- Sits between the outer rings of two 6004 bearings (20 x 42 x 12 mm) in a drone's rotor motor and passes rotor thrust from the lower ring to the upper.
- Taking the lower bearing's upper face as datum, the upper bearing begins at 24 mm.
- Aluminium housing bore: 41.985 mm.
- A 25 mm sleeve turns with the shaft inside it and must never touch.
- Thrust: 490 N at most, along the axis. The housing warms in flight.
- Four per aircraft, 1,600 a year.

It may press only on the outer rings, so it is a thin tube: 41.8 mm outside, 38 mm inside, 24 mm long. The outside slides into the housing with about 0.2 mm to spare. The bore clears the turning sleeve by 6.5 mm all round.

Stress hardly matters: 490 N on 238 mm² is 2 MPa. I choose 6061 because it grows with the warm aluminium housing; steel would grow less and leave a gap. It is turned with both faces square to the axis, since a tilted face would tilt a bearing.

CAD program (CadQuery, mm):

```python
"""Outer spacer."""

import cadquery as cq


def ring(outside, bore, height):
    return cq.Workplane("XY").circle(outside / 2).circle(bore / 2).extrude(height)


BEARING_D = 42
BEARING_W = 12
BEARING_Z = (28, 64)
SPACER_L = BEARING_Z[1] - BEARING_Z[0] - BEARING_W
OUTER_SPACER = (BEARING_D - 0.2, 38)

result = ring(*OUTER_SPACER, SPACER_L)
```
